This is the frame and skin of a wind generator's head, which swings freely on a pole and must point its rotor upwind. Datum: where the level rotor axis crosses the pole's axis; x upwind, z up.

- Alternator: closes the front at x 50, 142 mm across, with three M5 screws on a 131 mm circle, one on top. Its 120 mm stator reaches back to x 35 and needs centring; its coils reach x 21.5.
- Yaw bearing: 35 x 62 x 14, lower face at z −79. The pole clamp below, 72 mm across, starts at z −86.
- Brush holder: two M4 screws at x −46, y ±37, z −10.
- Lead clip: M4 at x 4, y 39.5, z 12.
- Lamp: in an 8 mm hole underneath, at x −72.

A gust gives 250 N along the shaft and 750 Pa across the tail, which is 60 knots with a quarter in hand; braking gives 26 N m about the shaft. Salt spray; condensation must get out. 2,000 a year; our largest press closes with 1,500 kN.

One casting can be frame, skin, boom and fin. From the side it covers about 70,000 mm², far too much for the press at die-casting pressure, and its room widens behind a 114 mm rim. So it is sand cast in A356 round one core, machined and powder coated. The hull's wall is 3.5 mm.

The fin is 4.5 mm thick and ends about 490 mm behind the pole. The gust puts some 40 N on fin and boom, about 310 mm back: 12 N m to swing the head.

The stator's register is 120.1 mm across. Its floor lies 0.5 mm behind the stator, so the joint faces close first. A recess beside it holds an O-ring. The bearing rests under a 54 mm shoulder, with a circlip groove below. The neck ends at z −85, 1 mm above the clamp.

Inside, a gutter runs round the bearing's boss and drains through a 4 mm hole behind the neck. Lugs carry the M4 threads.

CAD program (build123d, mm):

```python
"""Body."""

import functools
import math
from build123d import *

LEAD_IN = 0.5
EDGE = 0.3
JOINT_X, BODY_D = 50, 142
HULL = [
    (JOINT_X, BODY_D / 2, -BODY_D / 2, BODY_D / 2), (20, 70.5, -69.5, 71.5), (-12, 67, -65.5, 71), (-45, 61.5, -58, 69),
    (-80, 53.5, -47, 66.5), (-115, 44.5, -34.5, 63.5), (-150, 35.5, -22.5, 60), (-185, 27.5, -12.5, 56.5),
    (-220, 22, -6, 54), (-255, 18, -2, 51.5), (-285, 15.5, 0.5, 49), (-310, 13, 2.5, 46), (-330, 10, 6, 41.5),
    (-343, 6, 11.5, 35), (-350, 1.5, 19, 27),
]
BODY_WALL, CAST_FILLET, CORE_ROUND, CORE_TIP = 3.5, 3, 2.5, 2
RIM_BORE, RIM_X, RIM_RUN = 114, 32, 18
NECK_D, NECK_Z = 72, -85
NECK = [
    (NECK_Z, NECK_D / 2, -NECK_D / 2, NECK_D / 2), (-78, 36.5, -37, 36), (-71, 38.5, -40, 37), (-64, 41, -45.5, 38.5),
    (-57, 43, -53, 41), (-50, 44, -62, 44), (-43, 44, -71, 47), (-36, 43, -79, 49.5), (-29, 41, -85, 51),
]
NECK_BLEND = 12
FIN = [(-200, 0, 0), (-403, 0, 5), (-367, 60, 30), (-495, 288, 8), (-380, 283, 55), (-198, 71, 110), (-95, 61, 0), (-95, 30, 0)]
FIN_T, FIN_EDGE = 4.5, 1.5
FIN_BLEND = {-115: 2, -150: 5, -185: 8.5, -220: 9.5, -255: 9, -285: 8.5, -310: 7.5, -330: 5.5, -343: 2.5}
BLEND_SINK = 0.35
LAMP_X = -72
LAMP_Z = -49.5
LAMP_TILT = 18
LAMP_HOLE = 8
GUTTER_R, GUTTER_Z, GUTTER_W, GUTTER_DEPTH, GUTTER_DRAFT = 33, -57.5, 5, 3.5, 15
DRAIN_D = 4
DRAIN_TILT = 45
DRAIN_L = 15
COVER_PCD = 131
COVER_TAP = 11
COVER_DRILL = 14
O_RING_DEPTH = 1.15
O_RING_WIDTH = 2
NECK_CLIP = (65, 54, 2, 2.15)  # DIN 472 62
STATOR_X = 35
STATOR_D = 120
STATOR_PLAY = 0.1
STACK_PLAY = 0.5
YAW_BEARING_D = 62
YAW_BEARING_W = 14
YAW_BEARING_Z = -79
NECK_BORE = 54
NECK_GRIP = 0.02
YAW_CLIP_Z = YAW_BEARING_Z + YAW_BEARING_W
YAW_TOP_Z = -42
RING_Z = -22
HOLDER_X = -46
HOLDER_SCREWS = [(-37, 12), (37, 12)]
LUG_SIZE, LUG_SEAT, LUG_STOCK, LUG_NOSE, LUG_L = 12, 20, 2, 5, 36
CLIP_X = 4
CLIP_Y = 39.5
CLIP_Z = 12
CLIP_REACH = 9.5
LUGS = [*[(HOLDER_X, y, RING_Z + z) for y, z in HOLDER_SCREWS], (CLIP_X, CLIP_Y, CLIP_Z)]
SPOT_FACES = [*LUGS, (CLIP_X, CLIP_Y + CLIP_REACH / 2, CLIP_Z)]
M4 = 4
M5 = 5
M5_CORE = 4.2
UP = (Align.CENTER, Align.CENTER, Align.MIN)
DOWN = (Align.CENTER, Align.CENTER, Align.MAX)
LAMP_PLANE = Plane((LAMP_X, 0, LAMP_Z), x_dir=(0, 1, 0), z_dir=Vector(0, 0, -1).rotate(Axis.Y, LAMP_TILT))
DRAIN_PLANE = Plane((-GUTTER_R, 0, GUTTER_Z), x_dir=(0, 1, 0), z_dir=Vector(0, 0, -1).rotate(Axis.Y, DRAIN_TILT))


def outline(corners, plane=Plane.XY):
    """A polygon; a third number rounds that corner."""
    with BuildSketch(plane) as sketch:
        Polygon(*[corner[:2] for corner in corners], align=None)
        for u, v, *radius in corners:
            if radius and radius[0]:
                fillet(sketch.vertices().sort_by_distance((u, v, 0))[0], radius[0])
    return sketch.sketch


def half_section(corners, zero=0):
    """Radius and height of what is revolved about Z; zero is the height of the piece's origin."""
    return outline([(r, z - zero, *rest) for r, z, *rest in corners], Plane.XZ)


def lean(length, angle):
    return length * math.tan(math.radians(angle))


def hull_section(x, half_width, bottom, top, inset=0):
    with BuildSketch(Plane((x, 0, (bottom + top) / 2), x_dir=(0, 0, 1), z_dir=(1, 0, 0))) as sketch:
        Ellipse((top - bottom) / 2 - inset, half_width - inset)
    return sketch.sketch


def neck_section(z, front, back, half_width):
    with BuildSketch(Plane(((front + back) / 2, 0, z))) as sketch:
        Ellipse((front - back) / 2, half_width)
    return sketch.sketch


def blend_section(x, half_width, bottom, top):
    """Two arcs, each tangent to boom and fin just under their skin."""
    wide, high, face = (size - BLEND_SINK for size in (half_width, (top - bottom) / 2, FIN_T / 2))
    y, middle = FIN_BLEND[x], (top + bottom) / 2
    foot = high * math.sqrt(1 - (y / wide) ** 2)
    normal = Vector(y / wide**2, foot / high**2).normalized()
    radius = (y - face) / (1 - normal.X)
    crest = foot + radius * normal.Y
    with BuildSketch(Plane.YZ.offset(x) * Pos(0, middle)) as sketch:
        with BuildLine():
            RadiusArc((y, foot), (face, crest), radius)
            Line((face, crest), (-face, crest))
            RadiusArc((-face, crest), (-y, foot), radius)
            Polyline((-y, foot), (-y, foot - 2), (y, foot - 2), (y, foot))
        make_face()
    return sketch.sketch


@functools.cache
def body_outside():
    """Hull, neck and fin as the pattern has them, parted on the fin's plane."""
    with BuildPart() as fin:
        extrude(outline(FIN, Plane.XZ), amount=FIN_T / 2, both=True)
        fillet(fin.edges().filter_by(Axis.Y, reverse=True), FIN_EDGE)
    with BuildPart() as part:
        loft([hull_section(*row) for row in HULL])
        loft([neck_section(*row) for row in NECK])
        fillet([e for e in part.edges() if all(NECK_Z + 5 < (e @ t).Z < NECK[-1][0] for t in (0, 0.5, 1))], NECK_BLEND)
        add(fin.part)
        loft([blend_section(*row) for row in HULL if row[0] in FIN_BLEND])
    return part.part


@functools.cache
def body_room():
    """The hollow that the sand core leaves: blunt at the tail, and clear of the stator's rim, the yaw boss and the lugs."""
    lip, bank, floor = GUTTER_R - GUTTER_W / 2, GUTTER_R + GUTTER_W / 2, GUTTER_Z - GUTTER_DEPTH
    with BuildPart() as part:
        loft([hull_section(*row, BODY_WALL) for row in HULL[:-2]])
        fillet(part.edges().sort_by(Axis.X)[0], CORE_TIP)
        rim = [(JOINT_X, RIM_BORE / 2), (RIM_X, RIM_BORE / 2, CAST_FILLET), (RIM_X - RIM_RUN, BODY_D / 2), (JOINT_X, BODY_D / 2)]
        revolve(outline(rim), Axis.X, mode=Mode.SUBTRACT)
        # the gutter runs round the yaw boss, and lies lower than all of the floor
        revolve(half_section([(0, NECK_Z), (GUTTER_R, NECK_Z), (GUTTER_R, YAW_TOP_Z), (0, YAW_TOP_Z)]), Axis.Z, mode=Mode.SUBTRACT)
        revolve(half_section([
            (0, GUTTER_Z), (lip - lean(GUTTER_DEPTH, GUTTER_DRAFT), GUTTER_Z, 1), (lip, floor, CAST_FILLET), (bank, floor, CAST_FILLET),
            (bank + lean(RING_Z - floor, GUTTER_DRAFT), RING_Z), (0, RING_Z)]), Axis.Z)
        for x, y, z in LUGS:
            side = math.copysign(1, y)
            with BuildSketch(Plane((x - (LUG_SIZE - LUG_STOCK) / 2, y - side * LUG_NOSE, z), (1, 0, 0), (0, side, 0))):
                RectangleRounded(LUG_SIZE + LUG_STOCK, LUG_SIZE, CAST_FILLET)
            extrude(amount=LUG_L, mode=Mode.SUBTRACT)
            fillet(part.edges(Select.NEW), CORE_ROUND)
    return part.part


seat, bore = (STATOR_D + STATOR_PLAY) / 2, (YAW_BEARING_D - NECK_GRIP) / 2
groove, groove_z = NECK_CLIP[0] / 2, YAW_BEARING_Z - NECK_CLIP[3]
seal, seal_x, floor_x = STATOR_D / 2 + O_RING_WIDTH, JOINT_X - O_RING_DEPTH, STATOR_X - STACK_PLAY
with BuildPart() as part:
    add(body_outside())
    add(body_room(), mode=Mode.SUBTRACT)
    # stator register with the O-ring's recess; the stack stays off its floor, so that the joint faces close
    register = [(floor_x, 0), (floor_x, seat), (seal_x - EDGE, seat), (seal_x, seat + EDGE), (seal_x, seal), (JOINT_X, seal), (JOINT_X, 0)]
    revolve(outline(register), Axis.X, mode=Mode.SUBTRACT)
    # yaw bearing seat, circlip groove and shoulder
    revolve(half_section([
        (0, NECK_Z), (bore + LEAD_IN, NECK_Z), (bore, NECK_Z + LEAD_IN), (bore, groove_z), (groove, groove_z),
        (groove, YAW_BEARING_Z), (bore, YAW_BEARING_Z), (bore, YAW_CLIP_Z), (NECK_BORE / 2, YAW_CLIP_Z),
        (NECK_BORE / 2, YAW_TOP_Z), (0, YAW_TOP_Z)]), Axis.Z, mode=Mode.SUBTRACT)
    # M5 for the cover, M4 for the brush holder and the leads' clip
    for diameter, depth in ((M5, COVER_TAP), (M5_CORE, COVER_DRILL)):
        with BuildSketch(Plane.YZ.offset(JOINT_X)):
            with PolarLocations(COVER_PCD / 2, 3, 90):
                Circle(diameter / 2)
        extrude(amount=-depth, mode=Mode.SUBTRACT)
    with Locations([Plane.YZ.offset(x) * Pos(y, z) for x, y, z in LUGS]):
        Cylinder(M4 / 2, LUG_SIZE, align=DOWN, mode=Mode.SUBTRACT)
    with Locations([Plane.YZ.offset(x) * Pos(y, z) for x, y, z in SPOT_FACES]):
        Cylinder(LUG_SEAT / 2, 2 * LUG_STOCK, align=UP, mode=Mode.SUBTRACT)
    # hole for the charge lamp
    with Locations(LAMP_PLANE):
        Cylinder(LAMP_HOLE / 2, 2 * LAMP_HOLE, mode=Mode.SUBTRACT)
    # the gutter drains into the neck's lee, which is also the low side when the boat heels
    with Locations(DRAIN_PLANE):
        Cylinder(DRAIN_D / 2, DRAIN_L, align=UP, mode=Mode.SUBTRACT)

result = part.part
```
